A gripper's finger links a turning platform to a fingertip. Measure from the platform's axis and its slot's floor. The slot is 9.6 mm wide, 2.5 deep and 34 long, with M4 threads 12 mm to either side of the axis. The tip, 13 mm across, stands parallel to the axis, 38 mm out, with its foot 19 mm above the floor; an M4 screw through it reaches 6 mm into the finger. The work pushes on the tip with up to 210 N from any side, 34 mm above the floor. When closed, the tips' axes are 14.8 mm apart, so stay within 7 mm of the tip's axis there. Shop air, some coolant; 600 a year.

The weakest place is the outer screw hole, where 5 of the width remains. A push along the finger gives 210 N x 31.5 mm = 6.6 N m, and over 5 x 5²/6 = 20.8 mm³ that is 318 MPa. Mild steel would yield, so I use 42CrMo4.

The side view holds all the shape: a 5 mm bar that lies in the slot, climbs and ends in a level toe. I laser cut this profile from 10 mm plate, which avoids bending. Both flanks are then ground to 9.5, so the slot's fit doesn't depend on the plate's thickness.

The toe is 10 x 9.5, so its corners stay 6.9 from the tip's axis. On the tip's axis it is 8.7 thick, enough for the screw's 6 mm of thread. The bends are rounded to keep stress down.

The model, in CadQuery:

```python
"""Finger."""

import cadquery as cq

CLEAR = {2: 2.4, 3: 3.4, 4: 4.5, 5: 5.5, 6: 6.6, 8: 9.0, 10: 11.0}
PLATFORM_T = 8
PLATFORM_Z = 101.5
FINGER_L = 38
FINGER_TOE = 10
FINGER_T = 5
FINGER_KNEE = 19
FINGER_TAIL = 16
FINGER_END = 126
FINGER_W = 9.5
FINGER_SLOT = (FINGER_W + 0.1, 2.5)
FINGER_SCREWS = [(-12, 0), (12, 0)]
FINGER_Z = PLATFORM_Z + PLATFORM_T - FINGER_SLOT[1]

width = FINGER_W

drop, heel, toe = FINGER_END - FINGER_Z, FINGER_L - FINGER_TOE / 2, FINGER_L + FINGER_TOE / 2
finger = (
    cq.Workplane("XZ")
    .polyline([
        (-FINGER_TAIL, 0),
        (FINGER_KNEE, 0),
        (toe, drop - 6),
        (toe, drop),
        (heel, drop),
        (heel, drop - 4),
        (FINGER_KNEE - 1.5, FINGER_T),
        (-FINGER_TAIL, FINGER_T),
    ])
    .close()
    .extrude(width / 2, both=True)
)

# Rounded corners: x, z, radius
for x, z, radius in [
    (FINGER_KNEE, 0, 4),
    (toe, drop - 6, 3),
    (heel, drop - 4, 2),
    (FINGER_KNEE - 1.5, FINGER_T, 4),
]:
    finger = finger.edges(cq.selectors.NearestToPointSelector((x, 0, z))).fillet(radius)

finger = (
    finger.faces(">Z").workplane(origin=(0, 0, 0))
    .pushPoints(FINGER_SCREWS).hole(CLEAR[4])
    .faces(">Z").workplane(origin=(0, 0, 0))
    .pushPoints([(FINGER_L, 0)]).hole(4)
)

result = finger
```
